We need the lid over the rear of a robot vacuum's top; the user opens it to reach the dust bin. Datum: floor under the robot's centre, y rearward, z up, mm.

- Deck below: top at z 76. Through its opening the tab of the dust bin's door, 14 wide, reaches z 76.9 at (0, 61.5).
- Front panel: z 77 to 80. At its underside the edge runs along y −34.3 and bows round (0, −82) at radius 63.7, with 30 mm blends. From there up it leans 10° away from the lid, to y −34.8 at the top, which lets the lid's edge swing past.
- Two hinge arms of PC-ABS, 20 wide, carry the lid at x ±70, from y −33 to −20, with flat tops at z 77. Each has a cross groove 1.5 wide and 0.8 deep at y −24. They swing 92° about y −48, z 74.
- Two 6 × 1 disc magnets stand 0.3 proud of the deck at (±40, 135). The lid carries their partners, which must come close without touching.

Stay within radius 173. A hand pulls the rear edge with 5 N. It is the most visible white surface. 100,000 a year.

The lid has to look flat, find its arms by itself and stay shut by magnets. I mould it in PC-ABS, which is tough and takes a polished surface.

It is a plain plate 3 thick, radius 165, with a 2 mm round on its top edge. Its front edge follows the panel at a gap of 0.6 at the underside.

Two arc-shaped ribs, 1.2 wide and 1 high, rest on the deck, so the plate itself lies at z 77. That leaves 0.1 over the bin's tab; a lid that sags more than this rests on it. Each is 40% of the plate's thickness, to keep sink off the top.

Magnet pockets are 6.1 wide and 0.7 deep. Each magnet stands 0.3 proud, which leaves 0.4 between the partners and 2.3 of plastic above.

At each arm a 1.4 wide rib enters the groove, and two side ribs leave 0.15 each. They place the arm for welding. All features face down, so the mould needs no slides; the gate is on the rear edge.

CAD program (CadQuery, mm):

```python
"""Lid."""

import cadquery as cq

SIDES = (1, -1)
DECK_TOP = 76
LID_UNDER, TOP = 77, 80
LID_R = 165
SEAM_Y, SEAM_R, SEAM_GAP = -34, 64, 0.6
TURRET_Y = -82
HINGE_X = 70
HINGE_Y = -48
HINGE_W = 20
NECK_OUT = 19.8
HINGE_KEY = 24
HINGE_END = 28
LID_MAGNETS, LID_MAGNET_SINK = [(s * 40, 135) for s in SIDES], 0.7  # two pairs, unlike poles facing, keep the lid shut when the robot is turned over
MAGNET_D = 6


def level(z):
    return cq.Workplane("XY", origin=(0, 0, z))


def crown():
    """The disc that lid and front panel make together."""
    return (
        cq.Workplane("XZ")
        .polyline([(0, LID_UNDER), (LID_R, LID_UNDER), (LID_R - 0.1, TOP), (0, TOP)])
        .close()
        .revolve(360, (0, 0, 0), (0, 1, 0))
        .edges(">Z")
        .fillet(2)
    )


def before_seam(shift):
    """All that lies ahead of the seam, which bows round the turret."""
    depth = SEAM_Y + shift + 200
    return (
        level(70)
        .center(0, -200 + depth / 2)
        .rect(400, depth)
        .extrude(20)
        .union(level(70).center(0, TURRET_Y).circle(SEAM_R + shift).extrude(20))
        .edges("|Z")
        .filter(lambda e: abs(e.Center().x) < 100)
        .fillet(30 - shift)
    )


magnet_pockets = (
    level(LID_UNDER)
    .pushPoints(LID_MAGNETS)
    .circle((MAGNET_D + 0.1) / 2)
    .extrude(LID_MAGNET_SINK)
)

# Ribs that it rests on, and that locate the hinge arms
rest_ribs = (
    level(DECK_TOP)
    .circle(150)
    .circle(148.8)
    .extrude(LID_UNDER - DECK_TOP)
    .intersect(level(DECK_TOP).center(0, 65).rect(400, 150).extrude(LID_UNDER - DECK_TOP))
)

rib_z = DECK_TOP + 0.3
side_ribs = (
    level(rib_z)
    .pushPoints([
        (s * HINGE_X + t * (HINGE_W / 2 + (0.15 + 1.5) / 2), HINGE_Y + (NECK_OUT + HINGE_END) / 2)
        for s in SIDES for t in SIDES
    ])
    .rect(1.5 - 0.15, HINGE_END - NECK_OUT)
    .extrude(LID_UNDER - rib_z)
)
key_ribs = (
    level(rib_z)
    .pushPoints([(s * HINGE_X, HINGE_Y + HINGE_KEY) for s in SIDES])
    .rect(HINGE_W + 2, 1.4)
    .extrude(LID_UNDER - rib_z)
)

result = (
    crown()
    .cut(before_seam(SEAM_GAP / 2))
    .cut(magnet_pockets)
    .union(rest_ribs)
    .union(side_ribs.union(key_ribs))
)
```
